- Upper half of the left wing of a petrol drone with a 2 m span; 200 a year.
- Datum: x outward from the aircraft's middle, y forward from its rearmost point, z up from the chord plane.
- Outer form: leading edge from y 745 at x 0 to y 378 at x 1000; chord 720 to 215 mm; top 8.2% of the chord high.
- Meets the lower shell at z 0, the right shell at x 0 and a tip rib at x 998. Rests on a plywood rib, x 98 to 101, and a firewall, y 653 to 662. Ahead of the firewall, the space out to x 62 belongs to the engine and the blocks that carry its fairing.
- Spar along 30% of the chord: cap 10 × 4 mm, its top 4.5 mm under the surface, with a 2 mm web behind.
- Joiner tube, 25 mm, at y 421, z 0. Two fin anchors, 9.5 × 20 mm, at y 330 and 230.
- Leads of the two elevon servos, in a 14 mm tunnel at y 385, z 0, from the plywood rib to x 546.
- Elevons hinge at 85% of the chord, x 113 to 951.
- Spark-lead grommet for an 11 mm hole and 5 mm wall at x 50, y 626.
- Half of a hexagonal hatch, 151 × 135 × 1.5 mm before its corners are rounded, centred at y 219, with 0.5 mm play all round.
- Mean lift 1.2 kPa; rain and oil.

The shell must be light and hold many seats in place, so I mould it from bead foam and cover it with polyester film against rain and oil. It parts on the chord plane, where the seats for spar, tube and anchors open.

The skin is 5 mm thick. Outboard of the plywood rib, five moulded ribs keep each unsupported stretch to 165 mm or less. The last 25 mm at the tip stay solid round the fin anchors. At the brief's y 330, the inner end of the front anchor's seat would leave only 0.4 mm of foam beside the spar's slot, which the beads can't fill. So I set this anchor 4 mm further forward, at y 334, where the wall is 4.3 mm. I ask the designers of the lower shell, the tip rib and the fin to move its seat and its holes forward by the same 4 mm before any mould is made, and those of the right wing's shells to do likewise, since that wing takes the same rib and fin.

The spar's slot is 12.3 mm wide at its floor, for cap, web and glue. Its walls lean 1° at the root and 4.6° at the tip, where the slot runs out and the mould's halves shut on each other. The tube lies in a half-round trough of 25.3 mm.

Round the grommet the foam stays as a flat pad with a 5 mm floor. The hatch rests on a 5 mm ledge, sunk by its own thickness.

The model, in build123d:

```python
"""Upper shell left. X points toward the right tip here, so this shell lies at negative x."""

import math
from functools import cache
from build123d import *

RIGHT, LEFT = 1, -1
UPPER, LOWER = 1, -1
AHEAD = (0, 1, 0)
STARBOARD = (1, 0, 0)
HALF_SPAN = 1000
ROOT_LE, ROOT_CHORD = 745, 720
TIP_LE, TIP_CHORD = 378, 215
TRAILING_EDGE = 3
SECTION = {  # Bezier points in chords; both faces run on flat to the trailing edge
    UPPER: [(0, 0), (0, 0.037), (0.12, 0.105), (0.35, 0.113), (0.6, 0.046), (0.8, 0.023)],
    LOWER: [(0, 0), (0, 0.04), (0.12, 0.044), (0.4, 0.055), (0.64, 0.045), (0.8, 0.025)],
}
NOSE_HALF, FIREWALL_Y = 62, 662
SEAM_AT, SEAM = 0.33, (1.5, 0.3)  # lap of the covering: share of the chord, width and depth
SKIN, DRAFT, BAY_DRAFT, SHUT_OFF = 5, 1, 5, 5
NOSE_LAND, HINGE_LAND, TAIL_HOLLOW, BOND = 14, 5, 0.92, 0.15
FOAM_RIBS, FOAM_RIB = (215, 370, 540, 690, 830), 5
TIP_SOLID, ROOT_TAIL = 975, 87
TUNNEL_Y, TUNNEL_D = 385, 14
SPAR_AT = 0.3
CAP_W = 10
CAP_COVER = 4.5
CAP_FROM, CAP_LENGTH = 101, 918
WEB = 2
JOINER_Y = 421
JOINER_D = 25
SHOE_X = 376
PLY = 3
FIREWALL = 9
BAY_HALF = 98
FRAME_Z = -18
COVER_HALF = 95
COVER_Y = (302, 640)
COVER = 1.5
LEDGE = 5
COVER_POST = 15
HOOK_Y = (614, 652)
HOOK_PLATE = 5
FIN_SCREWS = (334, 230)  # the front anchor's seat keeps 4.3 mm of foam beside the spar's slot
TIP_RIB = 2
ANCHOR_SEAT = 9.9
ANCHOR_LENGTH = 20
HINGE_AT = 0.85
ELEVON_SPANS = {"inner": (114, 555), "outer": (555, 950)}
END_GAP, HINGE_GAP = 1, 0.4
HORN_X = {"inner": 330, "outer": 620}
LINK = 150
SERVO_SHAFT = 10
HOLDER = (72, 82)
HOLDER_X = -19
HOLDER_Z = -10.2
HOLDER_PLATE, SERVO_WINDOW, HARD_POINT = 2, (54, 60), 4
HEX_Y, HEX_WIDE, HEX_LONG, HEX_FLAT = 219, 152, 136, 86
GROMMET_AT, GROMMET_HOLE, PIN_AT, SEAT_D = (-50, 626), 11, (40, 615), 17
SMOKE_AT = (150, 600, -18)
SMOKE_PLATE, SMOKE_SCREWS, SMOKE_WAY = (62, 70), (48, 56), (-13, 0)
PITOT_AT = (290, 560, -18)
PITOT_FOOT = (20, 36)
RIB_OUT = BAY_HALF + PLY
BELLY_Z = FRAME_Z - COVER_POST - COVER
SHELL_TIP = HALF_SPAN - TIP_RIB
SWEEP = math.degrees(math.atan((ROOT_LE - TIP_LE - SPAR_AT * (ROOT_CHORD - TIP_CHORD)) / HALF_SPAN))
SPAR = Location((0, ROOT_LE - SPAR_AT * ROOT_CHORD, 0), (0, 0, -SWEEP))


def barrel(d, a, b, mode=Mode.ADD):
    """A round boss from point a to point b."""
    a, b = Vector(a), Vector(b)
    with BuildSketch(Plane(a, z_dir=b - a)) as circle:
        Circle(d / 2)
    extrude(circle.sketch, (b - a).length, mode=mode)


def bore(d, a, b):
    barrel(d, a, b, Mode.SUBTRACT)


def block(xs, ys, zs, mode=Mode.ADD, r=0):
    """A block between two values on each axis; r rounds its upright edges."""
    with BuildSketch(Plane((sum(xs) / 2, sum(ys) / 2, min(zs)))) as plan:
        Rectangle(max(xs) - min(xs), max(ys) - min(ys))
        if r:
            fillet(plan.vertices(), r)
    extrude(plan.sketch, max(zs) - min(zs), mode=mode)


def pocket(xs, ys, zs, r=0):
    block(xs, ys, zs, Mode.SUBTRACT, r)


def patch(us, vs, mode=Mode.ADD, r=0):
    """A rectangle between two values on each axis of the open sketch."""
    size = max(us) - min(us), max(vs) - min(vs)
    with Locations((sum(us) / 2, sum(vs) / 2)):
        RectangleRounded(*size, r, mode=mode) if r else Rectangle(*size, mode=mode)


def about(middle, size):
    return middle - size / 2, middle + size / 2


def corners(size, x=0, y=0):
    return [(u, v) for u in about(x, size[0]) for v in about(y, size[1])]


def prism(points, z0, z1, r=0, draft=0):
    """An upright prism, as a tool for cuts."""
    turn = sum(a[0] * b[1] - a[1] * b[0] for a, b in zip(points, points[1:] + points[:1]))
    with BuildPart() as part:
        with BuildSketch(Plane.XY.offset(z0)) as plan:
            Polygon(*(points if turn > 0 else points[::-1]), align=None)
            if r:
                fillet(plan.vertices(), r)
        extrude(amount=z1 - z0, taper=draft)
    return part.part


def slab(xs, ys, z0, z1, r=0, draft=0):
    return prism([(xs[0], ys[0]), (xs[1], ys[0]), (xs[1], ys[1]), (xs[0], ys[1])], z0, z1, r, draft)


def within(frame, *point):
    return (frame * Pos(*point)).position


def chord(x):
    return ROOT_CHORD + (TIP_CHORD - ROOT_CHORD) * abs(x) / HALF_SPAN


def station(x, share):
    """Y of the point that lies this share of the chord behind the leading edge."""
    return ROOT_LE + (TIP_LE - ROOT_LE) * abs(x) / HALF_SPAN - share * chord(x)


def poles(x, side, depth=0):
    """(Y, Z) of one face's Bezier points and of its trailing edge, depth under the surface."""
    points = []
    for k, (share, high) in enumerate([*SECTION[side], (1, 0)]):
        y, z = station(x, share), high * chord(x) + (TRAILING_EDGE / 2 if k > 3 else 0) - depth
        if depth < 0 and k < 2:
            y, z = y - depth, z * k
        points.append((y, side * z))
    return points


def surface(x, y, side, depth=0):
    """Z of the upper or lower face."""
    *curve, tail = poles(x, side, depth)
    if y < curve[-1][0]:
        return tail[1] + (curve[-1][1] - tail[1]) * (y - tail[0]) / (curve[-1][0] - tail[0])
    low, high = 0, 1
    for _ in range(40):
        t = (low + high) / 2
        here = [sum(math.comb(5, k) * t**k * (1 - t) ** (5 - k) * p[i] for k, p in enumerate(curve)) for i in (0, 1)]
        low, high = (t, high) if here[0] > y else (low, t)
    return here[1]


def half_section(x, side, depth=0):
    """One face of the section, closed beyond the chord line, or on it if it lies over the surface."""
    *curve, tail = poles(x, side, depth)
    back = [(tail[0], -side * 20), (curve[0][0], -side * 20)] if depth >= 0 else [(tail[0], 0)]
    with BuildSketch() as section:
        with BuildLine():
            Bezier(*curve)
            Polyline(curve[-1], tail, *back, curve[0])
        make_face()
    return section.sketch


@cache
def half_wing(side, depth=0, xs=(0, SHELL_TIP)):
    with BuildPart() as part:
        loft([Plane.YZ.offset(x) * half_section(x, side, depth) for x in xs], ruled=True)
    return part.part


def centre_wing(side, depth=0):
    return half_wing(side, depth, (-120, 0, 120))


def hinge_point(x):
    y = station(x, HINGE_AT)
    return Vector(x, y, surface(x, y, UPPER))


def hinge_axis(hand):
    return (hinge_point(hand * HALF_SPAN) - hinge_point(0)).normalized()


def cap_seat(along, side):
    """Z of the floor of a spar slot, this far along the spar."""
    point = within(SPAR, along, 0, 0)
    return surface(point.X, point.Y, side, CAP_COVER)


def link_dip(which):
    """How far the line from an elevon's hinge to its servo's shaft falls, in degrees."""
    start = hinge_point(HORN_X[which])
    shaft_z = surface(start.X, start.Y + LINK, LOWER) + HOLDER_PLATE - HOLDER_Z + 0.5
    return math.degrees(math.asin((start.Z - shaft_z) / LINK))


def linkage(hand, which):
    """The frame of an elevon's linkage: x along the hinge toward the right, y from the hinge to the servo's shaft."""
    axis = hinge_axis(hand) * hand
    level = Plane(hinge_point(hand * HORN_X[which]), x_dir=axis, z_dir=axis.cross(Vector(AHEAD)))
    return level.location * Rot(-link_dip(which), 0, 0)


def servo_place(hand, which):
    """On an elevon servo's shaft, parallel to the lower skin."""
    x, y, _ = hinge_point(HORN_X[which])
    rear, front = (surface(x, v, LOWER) for v in about(y + LINK + SERVO_SHAFT, HOLDER[1]))
    return linkage(hand, which) * Pos(0, LINK, 0) * Rot(link_dip(which) + math.degrees(math.atan((front - rear) / HOLDER[1])), 0, 0)


def servo_bay(hand, which):
    """The middle of the face on which a servo holder bears."""
    return servo_place(hand, which) * Pos(hand * HOLDER_X, SERVO_SHAFT, HOLDER_Z) * Rot(0, 0, 90 - 90 * hand)


def hatch_plan(inset=0):
    slant = math.atan2(HEX_WIDE - HEX_FLAT, HEX_LONG)
    wide, long = HEX_WIDE / 2 - inset / math.cos(slant), HEX_LONG / 2 - inset
    flat = wide - long * math.tan(slant)
    return prism([(wide, HEX_Y), (flat, HEX_Y + long), (-flat, HEX_Y + long), (-wide, HEX_Y), (-flat, HEX_Y - long), (flat, HEX_Y - long)], 1, 60, 9 - inset)


def cover_plan(inset, z):
    return slab(about(0, 2 * (COVER_HALF - inset)), (COVER_Y[0] + inset, COVER_Y[1] - inset), -50, z, 14 - inset)


def seat_z(point):
    """Z of a flat seat that is sunk into the top skin."""
    return math.floor(surface(*point, UPPER) - 1)


def shell_room(side):
    """The bays of a right-hand shell, between its ribs, lands and pads."""
    edges = [-FOAM_RIB / 2, *FOAM_RIBS, TIP_SOLID]
    with BuildPart() as room:
        for inner, outer in zip(edges, edges[1:]):
            a, b = inner + FOAM_RIB / 2, outer - FOAM_RIB / 2
            rear = [(x, station(x, HINGE_AT) + HINGE_LAND) for x in (a, b)]
            front = [(x, station(x, 0) - NOSE_LAND) for x in (b, a)]
            if a == 0:
                cheek = BAY_HALF - 2
                front[1:] = [(cheek, station(cheek, 0) - NOSE_LAND), (cheek, FIREWALL_Y - 1), (-20, FIREWALL_Y - 1)]
                tail = ELEVON_SPANS["inner"][0] - END_GAP - SKIN
                rear[:1] = [(-20, station(0, TAIL_HOLLOW)), (tail, station(tail, TAIL_HOLLOW)), (tail, station(tail, HINGE_AT) + HINGE_LAND)]
            add(prism(rear + front, -side, side * 70, 4, DRAFT))
        add(half_wing(side, SKIN), mode=Mode.INTERSECT)
        add(slab(about(0, 2 * NOSE_HALF), (0, ROOT_TAIL), side * 10, -2 * side, draft=SHUT_OFF), mode=Mode.SUBTRACT)  # the rear wall leans where it runs out at the root
        if side == UPPER:
            for x, y in (GROMMET_AT, PIN_AT):
                block((28, 64), about(y, 24), (seat_z((x, y)) - SKIN, 70), Mode.SUBTRACT, 6)
        else:
            for which in HORN_X:
                add(servo_bay(RIGHT, which) * slab(about(0, HOLDER[0] + 13), about(0, HOLDER[1] + 13), -10, HARD_POINT + 4, 8, BAY_DRAFT), mode=Mode.SUBTRACT)
            x, y, z = SMOKE_AT
            pocket(about(x, SMOKE_PLATE[0] + 10), about(y, SMOKE_PLATE[1] + 10), (-40, z + SKIN + 1), 8)
            x, y, z = PITOT_AT
            pocket(about(x, PITOT_FOOT[0] + 10), about(y, PITOT_FOOT[1] + 10), (-40, z + SKIN), 8)
    return room.part


def spar_slot(side):
    """Its walls lean more toward the tip, where it runs out and the mould's halves shut on each other."""
    start, end = CAP_FROM - 2, CAP_FROM + CAP_LENGTH + 6
    with BuildPart() as slot:
        for along, draft in ((start, DRAFT), (end, SHUT_OFF)):
            high = cap_seat(along, side)
            lean = abs(high) * math.tan(math.radians(draft))
            rear, front = -CAP_W / 2 - WEB - BOND, CAP_W / 2 + BOND
            with BuildSketch(Plane.YZ.offset(along)):
                Polygon(*[(rear - lean, -side), (front + lean, -side), (front, high), (rear, high)][::side], align=None)
        loft(ruled=True)
    return SPAR * slot.part


@cache
def shell_hollows(side):
    """All that is hollowed out of a right-hand shell from its parting face."""
    firewall = slab((-1, RIB_OUT + 0.5), (FIREWALL_Y - FIREWALL, FIREWALL_Y), -70, 70) & half_wing(side, SKIN - 0.1)
    ways = [(JOINER_D + 2 * BOND, JOINER_Y, RIB_OUT, SHOE_X), (TUNNEL_D, TUNNEL_Y, RIB_OUT, FOAM_RIBS[2] + 6)]
    ways += [(ANCHOR_SEAT, y, SHELL_TIP - ANCHOR_LENGTH - BOND, HALF_SPAN) for y in FIN_SCREWS]
    with BuildPart() as troughs:
        for d, y, start, end in ways:
            with BuildSketch(Plane((start, y, 0), x_dir=(0, 0, -side), z_dir=STARBOARD)):
                Circle(d / 2)
            extrude(amount=end - start)
    return troughs.part, shell_room(side), firewall, spar_slot(side)


@cache
def plain_skin(side):
    """The outside that the right and the left shell share."""
    first, last = ELEVON_SPANS["inner"][0] - END_GAP, ELEVON_SPANS["outer"][1] + END_GAP
    with BuildPart() as skin:
        add(half_wing(side))
        add(slab((-1, HALF_SPAN), (0, ROOT_LE + 20), 0, side * 70), mode=Mode.INTERSECT)  # parts it on a true plane; in a lofted face the round seats' edges come out wrong
        add(prism([(first, 0), (last, 0), *[(x, station(x, HINGE_AT) + HINGE_GAP) for x in (last, first)]], -40, 40), mode=Mode.SUBTRACT)
        pocket((-NOSE_HALF, NOSE_HALF), (FIREWALL_Y, ROOT_LE + 20), (-70, 70))
        if side == UPPER:
            add(hatch_plan() - centre_wing(side, COVER), mode=Mode.SUBTRACT)
            add(hatch_plan(LEDGE), mode=Mode.SUBTRACT)
            for x in (0, HALF_SPAN):
                y = station(x, SEAM_AT)
                with BuildSketch(Plane.YZ.offset(x)):
                    patch(about(y, SEAM[0]), about(surface(x, y, side), 2 * SEAM[1]))
            loft(ruled=True, mode=Mode.SUBTRACT)
        else:  # flat landing belly with its opening, servo bays, the seat of a hard point and the hook's slot
            for z, aside, aft, ahead in ((BELLY_Z, 3, 3, 3), (-22, 17, 70, 20)):
                with BuildSketch(Plane.XY.offset(z)) as belly:
                    patch((0, COVER_HALF + aside), (COVER_Y[0] - aft, COVER_Y[1] + ahead))
                    fillet(belly.vertices().group_by(Axis.X)[-1], 14 + aside)
            loft(ruled=True)
            add(cover_plan(0, BELLY_Z + COVER), mode=Mode.SUBTRACT)
            add(cover_plan(LEDGE, -15), mode=Mode.SUBTRACT)
            for which in HORN_X:
                bay = servo_bay(RIGHT, which)
                add(bay * slab(about(0, HOLDER[0] + 3), about(0, HOLDER[1] + 3), -8, HARD_POINT, 5.5, BAY_DRAFT), mode=Mode.SUBTRACT)
                add(bay * slab(about(0, SERVO_WINDOW[0] + 1), about(0, SERVO_WINDOW[1] + 1), HARD_POINT - 1, 12, 4, BAY_DRAFT), mode=Mode.SUBTRACT)
            x, y, z = SMOKE_AT
            pocket(about(x, SMOKE_PLATE[0] + 0.5), about(y, SMOKE_PLATE[1] + 0.5), (-40, z), 5)
            for u, v in corners(SMOKE_SCREWS, x, y):
                bore(11, (u, v, z), (u, v, z + 2.5))
            bore(8, *[(x + SMOKE_WAY[0], y + SMOKE_WAY[1], high) for high in (-40, z + SKIN + 2)])
            pocket((RIB_OUT - 0.4, RIB_OUT + HOOK_PLATE + 0.4), (HOOK_Y[0] - 0.5, HOOK_Y[1] + 0.5), (-40, -15))
    return skin.part


def handed(shape, hand):
    return shape if hand == RIGHT else shape.mirror(Plane.YZ)


def shell_skin(hand, side):
    with BuildPart() as skin:
        add(handed(plain_skin(side), hand))
        if side == UPPER:  # seat of the pin switch or the grommet
            x, y = PIN_AT if hand == RIGHT else GROMMET_AT
            bore(SEAT_D, (x, y, seat_z((x, y))), (x, y, 70))
            bore(SEAT_D if hand == RIGHT else GROMMET_HOLE, (x, y, seat_z((x, y)) - SKIN - 2), (x, y, 70))
        elif hand == RIGHT:  # seat of the airspeed mast
            x, y, z = PITOT_AT
            pocket(about(x, PITOT_FOOT[0] + 0.5), about(y, PITOT_FOOT[1] + 0.5), (-40, z), 5)
            bore(8, (x, y, -40), (x, y, z + SKIN + 2))
    return skin.part


hand = LEFT
side = UPPER

with BuildPart() as shell:
    add(shell_skin(hand, side))
    for hollow in shell_hollows(side):
        add(handed(hollow, hand), mode=Mode.SUBTRACT)

result = shell.part
```
